When a drone is folded for the road, two 40 mm arm tubes pass its left side beam, one above the other, and need a rest that holds their clips. The beam's outer face is 40 mm high. Measure x outward from that face and y upward from the beam's centreline, in a plane that leans 12.5° from upright so that it lies nearly square to both tubes.

The tubes cross this plane at (98.8, 65.4) and (123.9, −71.5). Their clips are 10 mm thick and bolt on with M4 screws at (59.7, 64.9), (64.1, 47.5), (88.9, −54.2) and (84.9, −71.7). Two M4 bolts through the beam lie at y = −5, 17 and 31 mm behind the plane. A cable and an 8 mm hose run close along the beam and must pass through a 24 mm opening without chafing. The same hose then returns along the lower tube, on the side toward the beam, with its middle 26 mm from the tube's axis. Rough roads put an estimated 100 N on each clip, mostly outward. Build 120 a year, for use in spray and rain.

Both clip loads lie almost in the plane of the plate, where sheet is stiff, so a single bent piece of 3 mm 5052-H32 will do. It is laser-cut and bent once at a 4 mm inside radius, which this alloy takes without cracking. A milled bracket would turn most of its block into chips.

The plate spreads from the beam into two lobes, one behind each pair of clip bolts, with a hollow between them where nothing is carried. The flange runs 38 mm back along the beam, so both beam bolts fit with 7 mm beyond the last. The lean comes from the way the piece is bolted on, and the bend itself stays square.

Cable and hose pass through a 28 mm hole at (31, −2), between the beam and the lobes. It takes a rubber grommet with a 24 mm bore, which covers the cut edge. Anodising protects the sheet from spray.

The hose on the lower tube passes close by the lower lobe's cut edge. An edge 29 mm from the tube's axis, as on the upper lobe, would leave it only about 0.5 mm. The lower lobe therefore ends 3 mm further back, which gives the hose about 3.5 mm and still leaves 6 mm to the centres of the clip bolts.

The hose also lies where the clip grips, and with a plain clip, folding the arm would crush it. The clip's designer is therefore asked for a groove in the lower clip's bore, 10 mm wide, with rounded lips, and reaching 31 mm from the tube's axis straight toward the beam. The model below leaves out the clip.

The part in build123d (millimetres):

```python
"""Left arm rest."""

import math
from build123d import *

CLEAR = {3: 3.4, 4: 4.5, 5: 5.5, 6: 6.6}  # ISO 273 medium clearance holes
FRAME_Z = 480  # height of the open arms' axes
BEAM_W = 24
BEAM_X = 148
GROMMET_HOLE = 28
FRONT_ARM = (200, -260, -45, 20.5, 132.5)
REAR_ARM = (238, 255, 50, 17, 141.5)
ARM_L = 570  # joint face to rotor axis
HINGE_H = 46
EAR_Y = 35
REST_Y, REST_LEAN, REST_T, REST_FLANGE, REST_BOLTS = -62, 12.5, 3, 38, (17, 31)
REST_HOLE = (31, -2)  # leads and hose pass here
CLIP_T = 10
CLIP_BOLTS = [(-38, -9), (-38, 9)]
CAP_CROWN = 27
BELL_TOP = 88
PIVOT_R = 36
HUB_T = 15
HUB_GAP = 13
BLADE_WASHER_T, FRICTION_T = 1, 2  # the rubber friction washers are 2.5 thick, squeezed 20%
BLADE_ROOT_T = HUB_GAP - 2 * BLADE_WASHER_T - FRICTION_T
BLADE_Z = BELL_TOP + HUB_T + BLADE_WASHER_T + BLADE_ROOT_T / 2
BLADE_FOLD = 92
ROTOR_TURN = (-4.5, 0, 12, 12)
CLEVIS_X = 5
CLEVIS_T = 5
CLEVIS_DROP = 12
NOZZLE_RAKE = 15
STALK_SET = (43, 2)
PIVOT_Z = -CAP_CROWN - CLEVIS_T - CLEVIS_DROP
RADIATOR_X = 360
RADIATOR_Z = -41
RADIATOR = (256, 122, 30)
FAN_T = 38
SIDES = (-1, 1)


def outline(corners, inset=0):
    """A face through corners (x, y) or (x, y, radius), drawn in all round by inset."""
    points = [Vector(*c[:2]) for c in corners]
    turn = math.copysign(1, sum(a.cross(b).Z for a, b in zip(points, points[1:] + points[:1])))
    stretches = []
    for k, corner in enumerate(corners):
        come, go = (points[k] - points[k - 1]).normalized(), (points[(k + 1) % len(points)] - points[k]).normalized()
        tip = points[k] + Vector(0, 0, turn).cross(come + go) * (inset / (1 + come.dot(go)))
        half = math.atan2(come.cross(go).Z, come.dot(go)) / 2
        radius = corner[2] - inset * math.copysign(1, half * turn) if len(corner) > 2 and corner[2] else 0
        reach = radius * abs(math.tan(half))
        stretches.append([tip - come * reach, tip + (go - come).normalized() * radius * (1 / math.cos(half) - 1), tip + go * reach] if radius > 0 else [tip])
    edges = []
    for here, after in zip(stretches, stretches[1:] + stretches[:1]):
        if len(here) == 3:
            edges.append(Edge.make_three_point_arc(*here))
        if (after[0] - here[-1]).length > 1e-6:
            edges.append(Edge.make_line(here[-1], after[0]))
    face = Face(Wire(edges))
    return face if face.normal_at().Z > 0 else -face


def rod(start, end, d):
    """A round bar or bore between two points."""
    way = Vector(end) - Vector(start)
    return Solid.make_cylinder(d / 2, way.length, Plane(start, z_dir=way))


def facing(at, way, x=None):
    """A place whose Z points the given way."""
    return Plane(at, x_dir=x, z_dir=way).location


def spot(place, *point):
    """A point of a placed piece, in the product's frame."""
    return [round(v, 3) for v in (place * Pos(*point)).position]


def heading(place, *way):
    """A direction of a placed piece, in the product's frame."""
    return [round(v, 6) for v in (place * Pos(*way)).position - place.position]


def folded(line, thickness, radius):
    """The section of a bent sheet, in the YZ plane, from the corners of its middle line."""
    points = [Vector(*p) for p in line]
    ways = [(b - a).normalized() for a, b in zip(points, points[1:])]
    faces = {1: [], -1: []}
    for point, come, go in zip(points, ways[:1] + ways, ways + ways[-1:]):
        turn = come.cross(go).Z
        for side, corners in faces.items():
            corner = point + Vector(0, 0, side).cross(come + go) * (thickness / 2 / (1 + come.dot(go)))
            corners.append((corner.X, corner.Y, 0 if abs(turn) < 1e-6 else radius + thickness * (turn * side < 0)))
    return Plane.YZ * outline(faces[1] + faces[-1][::-1])


RAKE = Rot(0, -NOZZLE_RAKE, 0)


class Arm:
    """The places of one arm. X runs outward; hand is 1 where the pin lies on the arm's +Y side."""

    def __init__(self, index, side, layout):
        x, y, bearing, cant, self.fold = layout
        self.index, self.side, self.front = index, side, y < 0
        self.name = f"{'front' if self.front else 'rear'} {'left' if side < 0 else 'right'}"
        self.hand = side if self.front else -side
        self.roll = side * cant
        self.root = Pos(side * x, y, FRAME_Z) * Rot(0, 0, bearing if side > 0 else 180 - bearing)
        self.fork = self.root * Rot(self.roll, 0, 0)
        self.pin = self.fork * Pos(0, self.hand * EAR_Y, 0)
        self.lock = self.fork * Pos(0, -self.hand * EAR_Y, -HINGE_H / 2)
        self.block = self.pin * Rot(0, 0, self.hand * self.fold) * Pos(0, -self.hand * EAR_Y, 0)
        self.tube = self.block * Rot(-self.roll, 0, 0)
        self.pod = self.tube * Pos(ARM_L, 0, 0)
        self.hub = self.pod * Rot(0, 0, 90 + self.hand * ROTOR_TURN[index])
        self.pivots = [self.hub * Rot(0, 0, turn) * Pos(PIVOT_R, 0, 0) for turn in (0, 180)]
        self.blades = [pivot * Pos(0, 0, BLADE_Z) * Rot(0, 0, way * BLADE_FOLD) for pivot, way in zip(self.pivots, (1, -1))]
        self.radiator = self.tube * Pos(RADIATOR_X, 0, RADIATOR_Z)
        self.guard = self.radiator * Pos(0, 0, -RADIATOR[2] / 2 - FAN_T)
        self.clevis = self.pod * Pos(CLEVIS_X, 0, PIVOT_Z)
        self.swing = STALK_SET[side > 0]
        self.knuckle = self.clevis * RAKE
        self.nozzle = self.knuckle * Rot(-self.hand * self.swing, 0, 0)

    def across(self, x, thickness):
        """The place of a flat piece threaded on the tube: its X points to the pin's side, its Y to the rotor's."""
        return self.tube * facing((x + thickness * (self.hand < 0), 0, 0), (self.hand, 0, 0), (0, self.hand, 0))


ARMS = [Arm(2 * pair + (side > 0), side, layout) for pair, layout in enumerate((FRONT_ARM, REAR_ARM)) for side in SIDES]


def rest_place(side):
    """An arm rest: X outward from the beam, Y upward in the plate, and the plate's rear face on Z = 0."""
    return Pos(side * (BEAM_X + BEAM_W / 2), REST_Y, FRAME_Z) * Rot(REST_LEAN, 0, 0) * facing((0, 0, 0), (0, -side, 0), (side, 0, 0))


REST_BOLT_DROP = -5


def clip_seat(arm):
    """Where a folded tube passes its rest: the middle (x, y) and the angle at which the tube swings away."""
    to_rest = rest_place(arm.side).inverse() * arm.block
    start, way, away = (Vector(v) for v in (spot(to_rest, 0, 0, 0), heading(to_rest, 1, 0, 0), heading(to_rest, 0, -arm.hand, 0)))
    middle = start + way * ((arm.side * (REST_T + CLIP_T / 2) - start.Z) / way.Z)
    return Pos(round(middle.X, 1), round(middle.Y, 1)) * Rot(0, 0, round(math.degrees(math.atan2(away.Y, away.X))))


def rest_line(side):
    """The middle line of an arm rest's section: flange, bend, plate."""
    return [(REST_T / 2, -side * REST_FLANGE), (REST_T / 2, side * REST_T / 2), (120, side * REST_T / 2)]


side = -1

upper, lower = (clip_seat(arm) for arm in ARMS if arm.side == side)
pads = [(*spot(seat, x, y, 0)[:2], 4) for seat, x, y in ((lower, -48, -17), (lower, -32, -17), (lower, -32, 17), (upper, -29, -17), (upper, -29, 17), (upper, -48, 17))]  # the lower lobe ends short of the hose on its tube
with BuildPart() as rest:
    extrude(Rot(0, 0, -90) * folded(rest_line(side), REST_T, REST_T + 1), 150, both=True)
    extrude(outline([(0, -21), (16, -21, 4), *pads[:3], (54, -8, 20), *pads[3:], (18, 17, 4), (0, 17)]), 2 * REST_FLANGE, both=True, mode=Mode.INTERSECT)
    with Locations(*[seat * Pos(bolt) for seat in (upper, lower) for bolt in CLIP_BOLTS]):
        Hole(CLEAR[4] / 2)
    with Locations(REST_HOLE):
        Hole(GROMMET_HOLE / 2)
    for along in REST_BOLTS:
        add(rod((0, REST_BOLT_DROP, -side * along), (REST_T, REST_BOLT_DROP, -side * along), CLEAR[4]), mode=Mode.SUBTRACT)

result = rest.part
```
